A guitar capo is adjusted by a finger-turned screw that runs through its locking lever and pushes on a jaw. Datum: the lever's outer face, where the player's fingers are.

- The lever is 5 mm thick and tapped M5 × 0.8.
- A compression spring, 6.5 mm outside and 5.5 inside, sits between that face and the screw's head. Its length varies from 4.5 to 15 mm over the adjustment.
- A separate tip takes the last 5 mm of thread. It touches the lever's inner face when the spring is at 15 mm.
- With the screw right in, the jaw pushes the tip sideways with 68 N, 19 mm from the lever's inner face. Dry friction can add two thirds to the bending.
- Turned by bare fingers without tools; nothing wider than 12 mm.
- Sweat; threads must still run after any surface treatment.
- 50,000 a year, at low cost.

Adding up the neighbours gives the length under the head: 15 + 5 + 5 = 25 mm.

Sideways load governs the strength. 68 N × 19 mm = 1290 N·mm on a 4.0 mm root is about 205 MPa, and up to 340 when dry. I use 23MnB4 hardened to class 8.8, which yields at 640.

At this volume the screw is cold headed and its thread rolled. The head is a flat disc, 9.5 mm across and 3.2 high. It covers the spring's end and stays within the width limit. Its volume equals about 14 mm of the 4.37 mm blank, more than three diameters, so it takes two blows. Forty straight grooves, 0.25 mm deep, give the fingers grip.

The thread stops 1.2 mm short of the head to let the rolling run out, with a 0.2 mm fillet at the corner. The spring never gets shorter than 4.5 mm, so that plain neck doesn't reach the lever. The 4.37 mm blank leaves room for nickel plating on the thread.

The part in FreeCAD (millimetres):

```python
"""Thumbscrew. The head lies below z = 0, the thread above."""

import FreeCAD as App
import Part
from FreeCAD import Vector
from math import sqrt

THREAD = 5
PITCH = 0.8
SHANK, SHANK_CHAMFER = 25, 0.5  # ends inside the tip
NECK_LENGTH, NECK_FILLET = 1.5 * PITCH, 0.2  # run-out of the rolled thread
NECK_D = 4.37  # the blank: pitch diameter of class 6e, which is of class 6g once plated
HEAD_D, HEAD_HEIGHT, HEAD_CHAMFER, HEAD_BREAK = 9.5, 3.2, 0.5, 0.3
KNURL_TEETH, KNURL_DEPTH = 40, 0.25

head = Part.makePolygon([
    Vector(0, 0, -HEAD_HEIGHT),
    Vector(HEAD_D / 2 - HEAD_CHAMFER, 0, -HEAD_HEIGHT),
    Vector(HEAD_D / 2, 0, -HEAD_HEIGHT + HEAD_CHAMFER),
    Vector(HEAD_D / 2, 0, -HEAD_BREAK),
    Vector(HEAD_D / 2 - HEAD_BREAK, 0, 0),
    Vector(NECK_D / 2 + NECK_FILLET, 0, 0),
])
sagitta = NECK_FILLET * (1 - sqrt(0.5))
fillet = Part.Arc(
    Vector(NECK_D / 2 + NECK_FILLET, 0, 0),
    Vector(NECK_D / 2 + sagitta, 0, sagitta),
    Vector(NECK_D / 2, 0, NECK_FILLET),
).toShape()
shank = Part.makePolygon([
    Vector(NECK_D / 2, 0, NECK_FILLET),
    Vector(NECK_D / 2, 0, NECK_LENGTH),
    Vector(THREAD / 2, 0, NECK_LENGTH),
    Vector(THREAD / 2, 0, SHANK - SHANK_CHAMFER),
    Vector(THREAD / 2 - SHANK_CHAMFER, 0, SHANK),
    Vector(0, 0, SHANK),
    Vector(0, 0, -HEAD_HEIGHT),
])
profile = Part.Wire(head.Edges + [fillet] + shank.Edges)
screw = Part.Face(profile).revolve(Vector(0, 0, 0), Vector(0, 0, 1), 360)

# straight knurl
square = Part.makePolygon([
    Vector(HEAD_D / 2 + KNURL_DEPTH, 0, 0),
    Vector(HEAD_D / 2, KNURL_DEPTH, 0),
    Vector(HEAD_D / 2 - KNURL_DEPTH, 0, 0),
    Vector(HEAD_D / 2, -KNURL_DEPTH, 0),
    Vector(HEAD_D / 2 + KNURL_DEPTH, 0, 0),
])
groove = Part.Face(square).extrude(Vector(0, 0, -HEAD_HEIGHT))
knurl = [
    groove.rotated(Vector(0, 0, 0), Vector(0, 0, 1), i * 360 / KNURL_TEETH)
    for i in range(KNURL_TEETH)
]

result = screw.cut(knurl)
Part.show(result)
```
